A robot's hollow upper arm has a window in its flat rear flank, where a mechanic tensions the chain inside with two spanners. Please design what closes it.

The window is 78 mm long and 44 mm wide. Take its centre as datum. Along one long edge the flank is the edge of a separate side plate, 12 mm thick, which slides off sideways for service and must stay free. Along the other long edge the flank goes on for 34 mm, with at least 12 mm of aluminium under it. Beyond both ends the wall is 8.5 mm thick.

It carries no load apart from knocks. It has to keep rain and dust out and chain grease in, and comes off perhaps twice a year. We need 40 a year.

A flat plate is enough, since the flank is flat. I laser-cut it from 3 mm 6061-T6, stiff enough to press evenly between screws and to take a knock.

It measures 108 × 70 mm. That gives a sealing land of 15 mm at each end, 16 mm on the solid side and 10 mm on the side plate's edge, which is 12 wide. The land is broad enough for a bead of sealant.

Four M4 button heads hold it, two beyond each end of the window, 46 mm from its centre. All four go into the arm's main body, one pair on the window's centreline and one 30 mm towards the thick side. None enters the side plate, but the sealant sticks to its edge. So the cover comes off first, and then the plate slides out freely; the land is cleaned and gets a fresh bead when the cover goes back on. The corners are rounded at 6 mm.

The model, in CadQuery:

```python
"""Chain cover."""

import cadquery as cq

CLEARANCE = {3: 3.4, 4: 4.5, 5: 5.5, 6: 6.6, 8: 9, 10: 11, 12: 13.5, 16: 17.5}
ARM_PLATE = (-22, -10)
CASE_FLOOR = 34
CHAIN_Y = (ARM_PLATE[1] + CASE_FLOOR) / 2
CHAIN_HATCH = 39
CHAIN_HATCH_T = 3

SIDES = (-1, 1)
CHAIN_COVER_SCREWS = [(u, s * (CHAIN_HATCH + 7)) for u in (0, 30) for s in SIDES]

left = ARM_PLATE[0] + 2 - CHAIN_Y

cover = (
    cq.Workplane("XY", origin=(left, 0, 0))
    .box(38 - left, 2 * (CHAIN_HATCH + 15), CHAIN_HATCH_T, centered=(False, True, False))
    .edges("|Z")
    .fillet(6)
    .faces(">Z")
    .workplane(origin=(0, 0, 0))
    .pushPoints(CHAIN_COVER_SCREWS)
    .hole(CLEARANCE[4])
)

result = cover
```
